We need the foot that carries a 41 kg robot arm and its 12 kg load. All heights are from the mounting face.

Below is a flat plate with four M8 threads on a 163 mm circle at 45°, 135°, 225° and 315°. Two 8 mm pins stand up to 15 mm high on the same circle, at 90° and 270°. The one at 270° is a diamond pin, which only keeps the foot from turning about the other.

Above, the first joint ends in a Ø128 f7 spigot. Its end face must sit 40.65 mm up. It has sixteen evenly spaced M5 radial threads, the first at 11.25°, 5.7 mm above that face, and a hole for a 4 mm clocking pin at 60 mm radius and 0°. The joint's turning housing begins 13 mm above the spigot's end. Round the outside of this seam go a metal ring, 3 mm high and just below the level of the spigot's end, and above it a 12.5 mm wide rubber band that covers the screws. Both sit on Ø141.

At 0° a cable connector goes in, centred 20 mm up. Its flange is 26 high and 42 wide, with a Ø16 neck behind it and M3 screws 34 mm apart. The wires run inside to the joint.

An emergency stop can twist the foot with 700 N m, or tilt it with 800 N m in any direction. Expect coolant mist. 1,000 a year.

The part is a short hollow cone between two round interfaces, so I cast it in A356 and machine only where it mates. The inside narrows from Ø130 at the foot to Ø112 at the seat. It opens downward, so it needs no sand core.

The foot is Ø188, which leaves metal outside the 163 mm bolt circle. Each bolt sits in a pocket that opens outward, on a 10 mm floor, so a straight key reaches it. Tilting across a diagonal is the worst case: it loads one bolt by about 800 / 0.163 = 4.9 kN, which is light for M8.

The collar is bored Ø128, 12.5 mm deep, and stops 0.5 mm short of the turning housing. Sixteen countersunk holes take the radial screws.

The connector needs a flat face, which the round flank does not offer. A lug 34 mm high is cast overlong there and milled flat at 91 mm from the axis. A matching lug stands opposite. Paint covers the outside against the mist. But the foot is open below, and bare metal on the plate would let mist creep under it to the wires. So a 2 mm bead of neutral-cure silicone sealant, which does not corrode the metal, goes round the whole opening, inside the bolts and pins, before the foot is bolted down. The sole is 9 mm wide at its narrowest, below the connector, so the bead has room. The bolts are tightened while it is wet: it squeezes out, and the foot still stands on metal at its height. Whoever lifts the foot later cleans both faces and lays a new bead.

The part in CadQuery (millimetres):

```python
"""Base. z goes up from the mounting face, and x points to the connector.

Size and Large describe the whole joint that stands on the base, with its motor, clutch and brake; the base takes only the sizes of its seam from them.
J1 is that joint, and J2 and J3 are the next two up the arm.
"""

import math
import cadquery as cq

SHOULDER_HEIGHT = 142.65  # mounting face to J2
PITCH = {2: 0.4, 3: 0.5, 4: 0.7, 5: 0.8, 6: 1, 8: 1.25}
CLEARANCE = {2: 2.4, 3: 3.4, 4: 4.5, 5: 5.5, 6: 6.6, 8: 9}
SUNK_HEAD = 2.24  # ISO 10642, times the thread
LEAD_IN = 0.5
SEAM_SCREWS = 16
SEAM_GAP = 0.5  # between a collar's end and the next link
SCREW_SINK = 0.3  # of the seam screws, under the band
CAST_FILLET = 2


class Size:
    """One size of joint module. z runs along the axis from the output toward the cap, x out of the side port; they cross at the origin."""

    def __init__(self):
        self.face = self.mouth + SEAM_GAP + self.collar  # origin to the output flange's face
        self.band_seat_r = self.seam_r - self.band


class Large(Size):
    """J1, J2 and J3."""

    mouth = 89
    seam_r, collar, ring, band = 72, 12.5, 3, 1.5
    spigot_r, way_r, seam_screw, seam_screw_z = 64, 56, 5, 5.7
    dowel, dowel_seat, dowel_r = 4, 5.5, 60


LARGE = Large()
BASE_R, BASE_FOOT, BASE_FLANK, BASE_ROOM_R = 94, 10, 70, 65
BASE_SEAT = SHOULDER_HEIGHT - LARGE.face
BASE_BOLT, BASE_BOLT_R, BASE_BOLT_ANGLES = 8, 81.5, (45, 135, 225, 315)
BASE_POCKET_FLOOR, BASE_POCKET_R, BASE_POCKET_CORNER, BASE_POCKET_FLARE = 10, 72.5, 9, 38
BASE_DOWEL, BASE_DOWEL_ANGLES, DOWEL_POCKET, DOWEL_POCKET_FLOOR = 8, (90, 270), 13, 15
LUG_WIDTH, LUG_HEIGHT, LUG_BLEND, LUG_END, PAD_STOCK = 46, 34, 5, 91, 2.5  # the socket's lug is cast longer and milled flat
LUG_WALL, LUG_ROOF = 10, 4
SOCKET_Z = 20
SOCKET_HOLE = 17
SOCKET_SCREWS = 34
LEAN = math.tan(math.radians(2))


def turned(shape, angle):
    return shape.rotate((0, 0, 0), (0, 0, 1), angle)


def beyond_pad():
    """All that lies outside the socket's milled face."""
    return cq.Workplane(origin=(LUG_END, 0, 0)).box(10, 2 * LUG_WIDTH, BASE_SEAT, centered=(False, True, False))


def base_body():
    """The base's cast outside: a foot, a hollowed flank, and two lugs that blend into it and run out on the foot's rim."""
    top = BASE_SEAT - LARGE.ring
    rim, neck, sole = (BASE_R - BASE_FOOT * LEAN, BASE_FOOT), (LARGE.seam_r, top), BASE_FOOT / 2
    high = top + BASE_FOOT

    dx, dz = neck[0] - rim[0], neck[1] - rim[1]
    chord = math.hypot(dx, dz)
    reach = math.sqrt(BASE_FLANK ** 2 - (chord / 2) ** 2)
    centre_x = (rim[0] + neck[0]) / 2 + reach * dz / chord
    centre_z = (rim[1] + neck[1]) / 2 - reach * dx / chord

    def flank(z):
        return (centre_x - math.sqrt(BASE_FLANK ** 2 - (z - centre_z) ** 2), z)

    # flank and lugs are blended overlong
    lugs = (
        cq.Workplane("XZ")
        .moveTo(0, high)
        .lineTo(0, sole)
        .lineTo(*flank(sole))
        .threePointArc(flank((sole + high) / 2), flank(high))
        .close()
        .revolve(360, (0, 0, 0), (0, 1, 0))
        .union(
            cq.Workplane(origin=(0, 0, sole))
            .rect(3 * BASE_R, LUG_WIDTH + 2 * (LUG_HEIGHT - sole) * LEAN)
            .extrude(high - sole, taper=2)
        )
        .edges()
        .filter(lambda e: e.geomType() == "BSPLINE")
        .fillet(LUG_BLEND)
        .intersect(cq.Workplane(obj=cq.Solid.makeCone(BASE_R, BASE_R - LUG_HEIGHT * LEAN, LUG_HEIGHT)))
        .cut(beyond_pad())
    )
    foot = (
        cq.Workplane("XZ")
        .moveTo(0, top)
        .lineTo(0, 0)
        .lineTo(BASE_R, 0)
        .lineTo(*rim)
        .threePointArc(flank((rim[1] + neck[1]) / 2), neck)
        .close()
        .revolve(360, (0, 0, 0), (0, 1, 0))
    )
    # the socket's pad
    outline = cq.Sketch().rect(LUG_END + PAD_STOCK, LUG_WIDTH + 2 * LUG_HEIGHT * LEAN).vertices().fillet(3)
    pad = (
        cq.Workplane(origin=((LUG_END + PAD_STOCK) / 2, 0, 0))
        .placeSketch(outline)
        .extrude(LUG_HEIGHT, taper=2)
    )
    return lugs.union(foot).union(pad)


def base_collar():
    """A collar on a flange that reaches back below its seat."""
    end = BASE_SEAT + LARGE.collar
    return (
        cq.Workplane("XZ")
        .polyline([
            (LARGE.way_r, BASE_SEAT - LARGE.ring),
            (LARGE.band_seat_r, BASE_SEAT - LARGE.ring),
            (LARGE.band_seat_r, end - LEAD_IN),
            (LARGE.band_seat_r - LEAD_IN, end),
            (LARGE.spigot_r + LEAD_IN, end),
            (LARGE.spigot_r, end - LEAD_IN),
            (LARGE.spigot_r, BASE_SEAT),
            (LARGE.way_r, BASE_SEAT),
        ])
        .close()
        .revolve(360, (0, 0, 0), (0, 1, 0))
    )


def base_room():
    """The base's inside, open below: a cone, and a hollow that reaches into both lugs. A bead of silicone round its mouth seals it to the plate."""
    height = LUG_HEIGHT - LUG_ROOF
    flare = height * LEAN
    mouth = (
        cq.Sketch()
        .rect(2 * (LUG_END - LUG_WALL + flare), LUG_WIDTH - 2 * LUG_WALL + 2 * flare)
        .vertices()
        .fillet(5 + flare)
    )
    return (
        cq.Workplane()
        .placeSketch(mouth)
        .extrude(height, taper=2)
        .faces(">Z")
        .edges()
        .fillet(CAST_FILLET)
        .union(cq.Workplane(obj=cq.Solid.makeCone(BASE_ROOM_R, LARGE.way_r, BASE_SEAT)))
    )


def base_pocket():
    """A bolt pocket along +x: round at its back, opening outward."""
    half = 30 * math.tan(math.radians(BASE_POCKET_FLARE))
    return (
        cq.Workplane(origin=(0, 0, BASE_POCKET_FLOOR))
        .polyline([(BASE_POCKET_R, -8), (BASE_POCKET_R + 30, -8 - half), (BASE_POCKET_R + 30, 8 + half), (BASE_POCKET_R, 8)])
        .close()
        .extrude(BASE_SEAT)
        .edges("|Z and <X")
        .fillet(BASE_POCKET_CORNER)
    )


def dowel_pocket():
    return (
        cq.Workplane(origin=(BASE_BOLT_R - DOWEL_POCKET / 2, 0, DOWEL_POCKET_FLOOR))
        .box(30, DOWEL_POCKET, BASE_SEAT, centered=(False, True, False))
        .edges("|Z and <X")
        .fillet(DOWEL_POCKET / 2 - 0.1)
    )


def socket_screw():
    """A tapped hole, drawn at the thread's diameter, with its drilled end below."""
    d, depth = 3, 7
    core, drilled = (d - PITCH[d]) / 2, depth + 3 * PITCH[d]
    return (
        cq.Workplane("XZ", origin=(LUG_END, 0, SOCKET_Z))
        .polyline([(0, 0), (0, d / 2), (-depth, d / 2), (-depth, core), (-drilled, core), (-drilled - 0.6 * core, 0)])
        .close()
        .revolve(360, (0, 0, 0), (1, 0, 0))
    )


def seam_screw():
    r, sink = CLEARANCE[LARGE.seam_screw] / 2, SUNK_HEAD * LARGE.seam_screw / 2 + SCREW_SINK
    seat, end, lead = LARGE.band_seat_r, LARGE.spigot_r - 0.5, 0.4
    return (
        cq.Workplane("XZ", origin=(0, 0, BASE_SEAT + LARGE.seam_screw_z))
        .polyline([(end, 0), (seat + lead, 0), (seat + lead, sink + lead), (seat + r - sink, r), (end, r)])
        .close()
        .revolve(360, (0, 0, 0), (1, 0, 0))
    )


def seam_dowel():
    r, depth = LARGE.dowel / 2, LARGE.dowel_seat + 1
    core = r - 0.1
    return (
        cq.Workplane("XZ", origin=(LARGE.dowel_r, 0, BASE_SEAT))
        .polyline([(0, 0), (r + 0.3, 0), (r, -0.3), (r, -depth), (core, -depth), (0, -depth - 0.6 * core)])
        .close()
        .revolve(360, (0, 0, 0), (0, 1, 0))
    )


base = base_body().union(base_collar()).cut(base_room())
for angle in BASE_BOLT_ANGLES:
    base = base.cut(turned(base_pocket(), angle))
for angle in BASE_DOWEL_ANGLES:
    base = base.cut(turned(dowel_pocket(), angle))
base = base.cut(beyond_pad())

# mounting bolts
bolt_hole = cq.Workplane(origin=(BASE_BOLT_R, 0, 0)).circle(CLEARANCE[BASE_BOLT] / 2).extrude(BASE_POCKET_FLOOR)
for angle in BASE_BOLT_ANGLES:
    base = base.cut(turned(bolt_hole, angle))

# mounting dowels
base = (
    base.copyWorkplane(cq.Workplane("XY", origin=(0, 0, DOWEL_POCKET_FLOOR)))
    .pushPoints([(0, BASE_BOLT_R), (0, -BASE_BOLT_R)])
    .cskHole(BASE_DOWEL, BASE_DOWEL + 0.6, 90)
)

# cable way
base = (
    base.copyWorkplane(cq.Workplane("YZ", origin=(LUG_END, 0, SOCKET_Z)))
    .pushPoints([(0, 0)])
    .hole(SOCKET_HOLE, LUG_WALL + 1)
)

# socket screws
for side in (-1, 1):
    base = base.cut(socket_screw().translate((0, side * SOCKET_SCREWS / 2, 0)))

# seam screws
for k in range(SEAM_SCREWS):
    base = base.cut(turned(seam_screw(), 360 * (k + 0.5) / SEAM_SCREWS))

# seam dowel
base = base.cut(seam_dowel())

result = base
```
